Body of a robot arm's strongest joint, holding motor, gear and brake. Datum: joint axis Z crosses side axis X.

- Gear: 80 mm outside, z = −56.5 (open end) to −22; eight M3 screws on a 73.6 mm circle.
- Stator: 60 mm core, z = −17 to −1; windings 4 mm longer each way.
- Rear bearing: 32 × 7 mm, from z = 4.
- Slide ring on the open end: seat 85.4 mm, 2.9 long.
- Next link, along X: 78 mm spigot, 8.8 long, shoulder at x = 63.2; eight radial M4 screws 4.5 mm in, under a band seated on 87.6 mm; 2 mm dowel, 2 mm in on the −Z side, midway between two screws.
- At z = 12: three M2.5 studs, radius 38, at 56°, 180°, 304°; 4 mm brake pin with spring below, 14 mm together, radius 33.2, 130°.
- Cap: 90 mm rim through z = 32, rising 18° toward X.
- Wires pass from side to cap; the motor's leads rise to the cap at 230°.
- 71 N m; IP54; 4,000 yearly.

Two hollow ends, a side branch and 4,000 a year suit die casting in A380. Three cores form it, one from each opening, with 1.5 to 5° of draft. Seats for gear, stator and bearing are then bored; the casting leaves 0.4 mm at the mouths of the gear and stator bores, and more further in, where the core tapers.

The stator sits in a barrel with a wall of 3 to 3.5 mm. Round it runs a pocket, so the metal stays thin, and ribs cross the pocket only where studs and brake pin need depth. A window joins this pocket to the side opening for the wires.

The gear bolts to a 5 mm floor, tapped through. At 71 N m each M3 screw takes 71 / 0.0368 / 8 = 240 N.

The outer wall is at least 2.5 mm at the rim, 4.5 mm at its highest point, where the blend adds to it, and thickens downward with the draft. Between the side opening and the room under the cap it thins to 1.7 mm. The side branch is 89 mm across and meets the 90 mm body in an 8 mm blend.

The model, in CadQuery:

```python
"""Large housing."""

import math
import cadquery as cq

BOND = 0.04
EDGE = 0.3
REAMER_SHORT = 0.5
PITCH = 0.45
CLEAR = 4.5
BUTTON_HEAD = (7.6, 2.2)  # ISO 7380: across, high
NOTCH_WIDTH, NOTCH_DEPTH, SEAT_CORNER = 2.1, 3.3, 1.5
CORE_DRAFT, RIB_DRAFT, CAST_STOCK, CAST_FILLET = 1.5, 2, 0.4, 1
RIM_WALL, BARREL_WALL, GEAR_FLOOR, RIB_WIDTH = 2.5, 2.5, 5, 6
PORT_STEP = 0.5  # the side port is this much slimmer than the body
POST_ANGLES, BRAKE_ANGLE, LEAD_ANGLE = (56, 180, 304), 130, 230
POST_THREAD = 2.5
POST_STUD = 4.5
PIN_D = 4
PIN_LENGTH = 8
SPRING_FITTED = 6

# Z is the joint's axis, toward the cap; X runs out of the side port.
r = 45  # outside radius
nose = 56.5  # axis crossing to the output end
port = 63.2  # axis to the mouth of the side port
rim = 32  # height of the slanted rim on the axis
slant = 18
blend = 8  # radius between body and port
socket = 9  # depth of the seam's socket
lap = 1.7  # how far the band reaches over the seam
band_t = 1.2
spigot_r = 39
seam_screws = 8
gear_r = 40
gear_screw = (3, 8, 36.8)  # thread, count, radius
stack = (3, 11.5, 14.5, 3, 2.5)  # flange, circular spline, crossed roller bearing, flexspline brim, seal plate
stator = (30, 16, 4)  # radius, core length, end winding
bearing = (20, 32, 7)  # bore, outside, width

seat_r, bearing_w = bearing[1] / 2, bearing[2]
stator_r = stator[0]
rebate_r = r - band_t
slide_r = rebate_r - 1.1
head_seat_r = rebate_r - BUTTON_HEAD[1] - 0.1
head_seat_w = BUTTON_HEAD[0] + 0.2
post_r = r - 7
pin_r = stator_r + 3.2
slide_ring_length = lap + 1.2

# Heights along the axis, from the output end to the cap
z_shoulder = -nose + sum(stack)
z_pocket = z_shoulder + GEAR_FLOOR
z_core = z_shoulder + 1 + stator[2]
z_core_top = z_core + stator[1]
z_winding = z_core_top + stator[2]
z_rear = z_winding + 1
z_deck = z_rear + bearing_w + 1


def tan(degrees):
    return math.tan(math.radians(degrees))


def spaced(count, offset=0.5):
    return [(k + offset) * 360 / count for k in range(count)]


def turn(body, degrees):
    return body.rotate((0, 0, 0), (0, 0, 1), degrees)


def revolved(points):
    """A round piece from half its section, through (radius, height), (x, y, "c", chamfer) and (x, y, "r", radius)."""
    path = cq.Workplane("XZ").moveTo(*points[0])
    for k, (x, y, *corner) in enumerate(points[1:], 1):
        if not corner:
            path = path.lineTo(x, y)
            continue
        kind, size = corner
        p = cq.Vector(x, y)
        before = (cq.Vector(*points[k - 1][:2]) - p).normalized()
        after = (cq.Vector(*points[(k + 1) % len(points)][:2]) - p).normalized()
        half = before.getAngle(after) / 2
        setback = size if kind == "c" else size / math.tan(half)
        start, end = p + before * setback, p + after * setback
        path = path.lineTo(start.x, start.y)
        if kind == "c":
            path = path.lineTo(end.x, end.y)
        else:
            middle = p + (before + after).normalized() * (size / math.sin(half) - size)
            path = path.threePointArc((middle.x, middle.y), (end.x, end.y))
    return path.close().revolve(360, (0, 0), (0, 1))


def wall_r(z):
    """Inside radius of the housing's drafted outer wall."""
    return r - RIM_WALL - (rim + r * tan(slant) - z) * tan(CORE_DRAFT)


def housing_blank():
    """Body and side port, blended, and trimmed at all three ends."""
    side_port = (
        cq.Workplane(cq.Plane(origin=(0, 0, 0), xDir=(0, 0, -1), normal=(1, 0, 0)))
        .circle(r - PORT_STEP)
        .extrude(port + 40)
    )
    skin = (
        turn(cq.Workplane("XY").cylinder(2 * (nose + 40), r), 180)
        .union(side_port)
        .edges()
        .filter(lambda e: e.geomType() not in ("LINE", "CIRCLE"))
        .fillet(blend)
    )
    left, right, bottom = -r - 5, port + CAST_STOCK, -nose - CAST_STOCK
    envelope = (
        cq.Workplane("XZ")
        .polyline([(left, bottom), (right, bottom), (right, rim + right * tan(slant)), (left, rim + left * tan(slant))])
        .close()
        .extrude(r + 5, both=True)
    )
    return skin.intersect(envelope)


def cap_end_core():
    """The room under the cap: a ribbed pocket round the motor barrel, and a notch for the motor's leads"""
    barrel_r, depth, top = stator_r + BARREL_WALL, z_deck - z_pocket, rim + r
    dish = bearing_w - 2.5
    core = revolved([
        (0, z_deck), (seat_r + 2.2, z_deck), (seat_r + 2.5, z_deck - dish, "r", CAST_FILLET),
        (stator_r - 1.3, z_deck - dish, "r", CAST_FILLET), (stator_r - 1, z_deck), (barrel_r, z_deck),
        (barrel_r + depth * tan(RIB_DRAFT), z_pocket, "r", CAST_FILLET),
        (wall_r(z_pocket), z_pocket, "r", CAST_FILLET), (wall_r(top), top), (0, top),
    ])
    rib = (
        cq.Workplane("XY", origin=((stator_r + r) / 2, 0, z_pocket - 1))
        .rect(r - stator_r, RIB_WIDTH + 2 * depth * tan(CORE_DRAFT))
        .extrude(depth + 1, taper=CORE_DRAFT)
    )
    for a in (*POST_ANGLES, BRAKE_ANGLE):
        core = core.cut(turn(rib, a))
    notch = (
        cq.Workplane("XY", origin=(stator_r + 1, 0, z_core_top + 0.5))
        .placeSketch(cq.Sketch().rect(8, 6).vertices().fillet(CAST_FILLET))
        .extrude(z_deck - z_core_top, taper=-RIB_DRAFT)
    )
    return core.union(turn(notch, LEAD_ANGLE))


def port_core():
    """The hollow of the side port, and the window through which the wires reach the pocket"""
    floor, low, high = 0.56 * r, z_pocket + 1.5, 0.5 * r
    window = (
        cq.Workplane("ZY", origin=(r, 0, (low + high) / 2))
        .placeSketch(cq.Sketch().rect(high - low, 0.6 * r).vertices().fillet(4))
        .extrude(7.5, taper=3)
    )
    return (
        cq.Workplane("ZY", origin=(port + 2, 0, 0))
        .circle(spigot_r - CAST_STOCK / 2)
        .extrude(port + 2 - floor, taper=CORE_DRAFT)
        .cut(turn(cq.Workplane("XY").cylinder(4 * r, r - 1), 180))
        .union(window)
    )


def housing_bores():
    """Slide ring's step, and the seats for reducer, stator, end winding and rear bearing"""
    bearing_seat_r = seat_r + BOND / 4
    return revolved([
        (0, -nose - 1), (r + 1, -nose - 1), (r + 1, slide_ring_length - nose),
        (slide_r, slide_ring_length - nose), (slide_r, -nose),
        (gear_r, -nose, "c", EDGE), (gear_r, z_shoulder),
        (stator_r, z_shoulder, "c", EDGE), (stator_r, z_core_top),
        (stator_r - 0.8, z_core_top), (stator_r - 0.8, z_rear),
        (bearing_seat_r, z_rear, "c", EDGE), (bearing_seat_r, z_deck - 1),
        (seat_r - 1.5, z_deck - 1), (seat_r - 1.5, z_deck + 1), (0, z_deck + 1),
    ])


def socket_cuts():
    """Bore, band rebate, dowel notch, screw seats and screw holes of a seam's socket."""
    cuts = revolved([
        (0, -socket), (spigot_r, -socket), (spigot_r, 0, "c", EDGE), (rebate_r, 0),
        (rebate_r, -socket), (r + 1, -socket), (r + 1, 3), (0, 3),
    ])
    notch = (
        cq.Workplane("YZ", origin=(spigot_r - 1, 0, 0))
        .rect(NOTCH_WIDTH, 2 * NOTCH_DEPTH)
        .extrude(r - spigot_r + 1)
    )
    cuts = cuts.union(notch)
    screw_hole = (
        cq.Workplane("YZ", origin=(spigot_r - 0.5, 0, -socket / 2))
        .circle((CLEAR - 0.2) / 2)
        .extrude(head_seat_r + 3 - (spigot_r - 0.5))
    )
    seat = (
        cq.Workplane("XY")
        .box(6, head_seat_w + 2 * SEAT_CORNER, 2 * socket)
        .edges("|Z")
        .fillet(SEAT_CORNER)
        .translate((head_seat_r + 3, 0, 0))
        .union(screw_hole)
    )
    for a in spaced(seam_screws):
        cuts = cuts.union(turn(seat, a))
    return cuts.rotate((0, 0, 0), (0, 1, 0), 90).translate((port, 0, 0))


housing = (
    housing_blank()
    .cut(cap_end_core())
    .cut(port_core())
    .cut(housing_bores())
    .cut(socket_cuts())
)

# Gear screws, tapped through the floor of the pocket
gear_thread, gear_screws, gear_screw_r = gear_screw
housing = housing.cut(
    cq.Workplane("XY", origin=(0, 0, z_shoulder))
    .polarArray(gear_screw_r, spaced(gear_screws)[0], 360, gear_screws)
    .circle(gear_thread / 2)
    .extrude(GEAR_FLOOR + 1)
)

# Tapped holes for the posts
pilot_r = (POST_THREAD - PITCH) / 2
depth = POST_STUD + 1
pilot_depth = depth + 2 * PITCH
post_hole = revolved([
    (0, 0), (POST_THREAD / 2, 0), (POST_THREAD / 2, -depth), (pilot_r, -depth),
    (pilot_r, -pilot_depth), (0, -pilot_depth - pilot_r / tan(59)),
]).translate((post_r, 0, z_deck))
for a in POST_ANGLES:
    housing = housing.cut(turn(post_hole, a))

# Reamed hole for the brake pin
pilot_r = (PIN_D - 0.2) / 2
pilot_depth = PIN_LENGTH + SPRING_FITTED
depth = pilot_depth - REAMER_SHORT
pin_hole = revolved([
    (0, 0), (PIN_D / 2 + EDGE, 0), (PIN_D / 2, -EDGE), (PIN_D / 2, -depth), (pilot_r, -depth),
    (pilot_r, -pilot_depth), (0, -pilot_depth - pilot_r / tan(59)),
]).translate((pin_r, 0, z_deck))
housing = housing.cut(turn(pin_hole, BRAKE_ANGLE))

result = housing
```
